- Closes one end of a small clear tank for coloured water in a medical trainer, and carries the tank's outlet.
- Tank: acrylic tube, 30 mm outside, 24 mm bore, lying on its side. Datum: the tube's end face, on its axis.
- Outlet: a push-in fitting in a brass M5 insert, 7 mm across and 9.5 mm long. It must leave radially, pointing down.
- Inside, a 4 mm plastic tube leads from the outlet to the lowest point of the tank, and has to be held by the cap.
- Room: a neighbour stands 14 mm beyond the tube's end.
- Pressure: up to 0.4 bar. The level should stay visible.
- 200 a year, two in each product.

Acrylic bonds to the acrylic tube and stays clear, and a round part at 200 a year is turned from rod. The pressure pushes with only 0.04 MPa x 452 mm² = 18 N, so an 8 mm spigot, 23.9 mm across in the 24 mm bore, gives ample bonding area.

The head is 12 mm thick. That leaves 2.4 mm of acrylic on each side of the 7.1 mm hole for the insert, and 2 mm to the neighbour.

The passage from the tank is 4.2 mm wide for the first 10 mm, so the 4 mm tube slides into it with 0.2 mm of play. It lies 3.2 mm off the axis, toward the outlet. The insert's hole ends, with its drill point, 3.4 mm short of the axis, so a central passage would not meet it.

From there the passage is 3 mm wide to its full depth of 16 mm, and the tube is bonded in against the step, just short of the insert's hole. Loose in a passage 4.2 mm wide throughout, the tube could slip out, or slide in to the full 16 mm, where its wall would cover the insert's hole and all but shut the outlet. The narrow part reaches 4.7 mm from the axis, so it still opens into the insert's hole.

CAD program (FreeCAD, mm):

```python
"""Tank cap."""

import FreeCAD as App
import Part
from FreeCAD import Vector

INSERTS = {3: (4.6, 4), 5: (7, 9.5)}  # brass, bonded into laminate and acrylic: across, long
TANK_D = 30
TANK_WALL = 3
TANK_CAP = 12
CAP_SPIGOT, CAP_BORE, CAP_PASSAGE = 8, (3, 16), 3.2  # a port's passage: across and deep; off the axis
CAP_SEAT = (4.2, 10)  # the passage's wide mouth, in which the tube is bonded against the step: across and deep


def blind_hole(shape, places, d, depth):
    """A drilled hole with the drill's point."""
    for point, direction in places:
        shape = shape.cut(Part.makeCylinder(d / 2, depth, point, direction))
        shape = shape.cut(Part.makeCone(d / 2, 0, 0.3 * d, point + direction * depth, direction))
    return shape


# each place: the hole's mouth and the way it is drilled
CAP_PORTS = [(Vector(way * TANK_D / 2, 0, TANK_CAP / 2), Vector(-way, 0, 0)) for way in (1, -1)]
CAP_MOUTHS = [(Vector(way * CAP_PASSAGE, 0, -CAP_SPIGOT), Vector(0, 0, 1)) for way in (1, -1)]
ports = 1

r, spigot = TANK_D / 2, TANK_D / 2 - TANK_WALL - 0.05
cap = Part.makeCone(spigot - 0.5, spigot, 0.5, Vector(0, 0, -CAP_SPIGOT))
cap = cap.multiFuse([
    Part.makeCylinder(spigot, CAP_SPIGOT - 0.5, Vector(0, 0, 0.5 - CAP_SPIGOT)),
    Part.makeCylinder(r, TANK_CAP - 1),
    Part.makeCone(r, r - 1, 1, Vector(0, 0, TANK_CAP - 1)),
]).removeSplitter()
cap = blind_hole(cap, CAP_MOUTHS[:ports], *CAP_BORE)
cap = blind_hole(cap, CAP_MOUTHS[:ports], *CAP_SEAT)
cap = blind_hole(cap, CAP_PORTS[:ports], INSERTS[5][0] + 0.1, INSERTS[5][1])

result = cap.removeSplitter()
Part.show(result)
```
